An incoming 10 kV cable needs an insulated terminal on the front of an earthed steel frame, and this is its insulating body. From the frame's flat face as datum, bare live metal must start no nearer than 120 mm. The face is flat only up to 14 mm above the body's axis, where the frame's top edge begins to round off. The body screws onto an M10 stud welded to that face, at 20 N m. Two brass pieces are held in the body: at the frame end a threaded insert, 20 mm in diameter and 32 long; at the live end a terminal with a 14 mm shank 56 long under a 22 mm collar. The cable pulls sideways with up to 100 N, 146 mm from the frame. The test is a 75 kV impulse, in a dry room. Make 900 a year.

The 120 mm of air fixes the length, so the collar sits on a post exactly that long. It is cast epoxy, formed round both brass pieces by pressure gelation, which fills the metal's grooves without voids.

Inside, 120 − 32 − 56 leaves 32 mm of solid resin between live and earthed brass. At 75 kV that averages 2.3 kV/mm.

The foot is 50 mm in diameter for the first 34 mm, which gives 15 mm of resin round the insert and a seat 42 mm across inside its rounded edge. The cable's pull makes 14.6 N m there, only about 1.2 MPa. At the top the seat overhangs the frame's flat by 21 − 14 = 7 mm, so an upward pull tips the post about a line 14 mm from the stud's axis. That takes 14.6 / 0.014, about 1.0 kN. Screwing the post home drags its whole seat round, at a mean radius of some 15 mm, so at a friction of 0.2 thread and seat together take 4.3 N m for each kN of pull. The 20 N m thus leaves the stud holding with 20 / 4.3, about 4.7 kN, still over four times what is needed. Above the foot the body tapers to 36 mm, still 11 mm of resin round the shank, then widens to a 45 mm head that carries the collar.

All outside corners are rounded to 4 mm. The body is round, so a mould split along its axis releases it without slides.

The model, in build123d:

```python
"""HV post."""

from build123d import *

LEAD_IN = 1
INSERT_D = 16
INSERT_GROOVE = (1, 18, 4)  # depth, distance from the face and width
INSERT_TAIL_R = 2
POST_L = 120
FOOT_INSERT_D = 20
FOOT_INSERT_L = 32
POST_STUD_L, COLLAR_D, COLLAR_T = 48, 22, 2.5
SHANK_D, SHANK_L, SHANK_R = 14, 56, 5  # it reaches into the post's thick body, and screens the air at the collar
SHANK_GROOVE = (11, 40, 6)
RELIEF_D = 7.7
RELIEF_W = 3
POST_FLANK = ((50, 0), (50, 34), (38, 78), (36, 96), (45, 102), (45, POST_L))  # diameter, height


def insert_body(length, diameter=INSERT_D):
    """A brass insert below its contact face at z = 0; the resin locks into its groove."""
    groove_depth, groove_at, groove_w = INSERT_GROOVE
    with BuildPart() as body:
        with BuildSketch(Plane.XZ):
            Rectangle(diameter / 2, length, align=(Align.MIN, Align.MAX))
            with Locations((diameter / 2 - groove_depth, -groove_at)):
                Rectangle(diameter, groove_w, align=(Align.MIN, Align.MAX), mode=Mode.SUBTRACT)
        revolve(axis=Axis.Z)
        fillet(body.edges().sort_by(Axis.Z)[0], INSERT_TAIL_R)
    return body.part


def make_post_terminal():
    """The supply's stud M10, in one piece with its collar and a knurled shank that is cast into the post below z = 0."""
    groove_d, groove_at, groove_w = SHANK_GROOVE
    with BuildPart() as terminal:
        with BuildSketch(Plane.XZ):
            Rectangle(SHANK_D / 2, SHANK_L, align=(Align.MIN, Align.MAX))
            Rectangle(COLLAR_D / 2, COLLAR_T, align=Align.MIN)
            Rectangle(10 / 2, COLLAR_T + POST_STUD_L, align=Align.MIN)
            for diameter, z, width in ((groove_d, -groove_at - groove_w, groove_w), (RELIEF_D, COLLAR_T, RELIEF_W)):
                with Locations((diameter / 2, z)):
                    Rectangle(COLLAR_D, width, align=Align.MIN, mode=Mode.SUBTRACT)
        revolve(axis=Axis.Z)
        fillet(terminal.edges().sort_by(Axis.Z)[0], SHANK_R)
        chamfer(terminal.edges().sort_by(Axis.Z)[-1], LEAD_IN)
    return terminal.part


flank = POST_FLANK
radius = 4
foot = insert_body(FOOT_INSERT_L, FOOT_INSERT_D)
head = make_post_terminal()

with BuildPart() as post:
    with BuildSketch(Plane.XZ) as section:
        Polygon((0, 0), *[(d / 2, z) for d, z in flank], (0, flank[-1][1]), align=None)
        fillet(section.vertices().filter_by(lambda v: v.X > 1), radius)
    revolve(axis=Axis.Z)
    add(foot, rotation=(180, 0, 0), mode=Mode.SUBTRACT)
    with Locations((0, 0, flank[-1][1])):
        add(head, mode=Mode.SUBTRACT)

result = post.part
```
